- Lets condensate out of an enclosed motor that sweats inside overnight, while keeping out water jets and dust (IP55).
- Two per motor, 60,000 a year.
- Holes: 6 mm diameter, through painted aluminium walls 4.0 and 4.1 mm thick. One hole is horizontal, low in an end shield; the other is vertical, in the motor's underside. The horizontal hole's lower edge runs into a rounded inside corner, where the wall thickens to about 4.5 mm.
- Room inside, at the underside hole: 8 mm wide, and 7.6 mm deep from the wall's outer face, where the stator begins.
- Room outside: 12.4 mm between the underside hole and the base.
- Fitted from outside by hand after the motor is closed. A blade must be able to lift it out for cleaning.
- The wall may reach about 93 °C: 40 °C air plus an estimated rise of 53 K. The plug must hold through vibration.

Water has to leave by a path that a jet can't follow straight in. A groove 1.4 mm wide runs along the shank, turns under the head and comes out at its edge. The 9 mm head covers the 6 mm hole. In the horizontal hole the groove is set facing down.

Silicone stays elastic at 93 °C and can be pushed in by hand. The shank is 6.4 mm across, so the hole squeezes it by 0.2 mm all round. Behind the wall a 7.2 mm barb catches. It starts 4.2 mm from the head, just past the thicker wall. At the horizontal hole's rounded corner it stays squeezed in the hole over about a sixth of its rim, and catches over the rest. A hollow of 2.4 to 2.8 mm lets the barb fold as it passes through the hole, and the solid 2 mm head closes the hollow to the outside.

The shank ends 7 mm inside the wall's outer face, 0.6 mm short of the stator.

It is injection moulded in a tool split along the axis, which frees the barb; a side pin forms the hollow.

CAD program (build123d, mm):

```python
"""Drain plug."""

from build123d import *

WALL = 4
DRAIN_D = 6


def outline(points, plane=Plane.XY, rounds=()):
    """A polygon; rounds: (index of a corner, radius)."""
    with BuildSketch(plane) as s:
        Polygon(*points, align=None)
        for k, radius in rounds:
            fillet(s.vertices().sort_by_distance((*points[k], 0))[0], radius)
    return s.sketch


def pads(plane, w, h, places=((0, 0),), r=0):
    with BuildSketch(plane) as s:
        with Locations(*places):
            RectangleRounded(w, h, r) if r else Rectangle(w, h)
    return s.sketch


across = Plane.YZ.offset

r = DRAIN_D / 2
with BuildPart() as p:
    revolve(outline([(-2, 0), (-2, 4.3), (0, 4.5), (0, r + 0.2), (WALL + 0.2, r + 0.2), (WALL + 0.2, r + 0.6),
                     (7, r - 0.4), (7, 1.4), (0, 1.2), (0, 0)], rounds=[(1, 1)]), Axis.X)
    # Condensate weeps along this groove and out under the head, which keeps jets off
    extrude(pads(across(-0.8), 1.4, r, [(0, 0.8 - 1.5 * r)]), 8, mode=Mode.SUBTRACT)

result = p.part
```
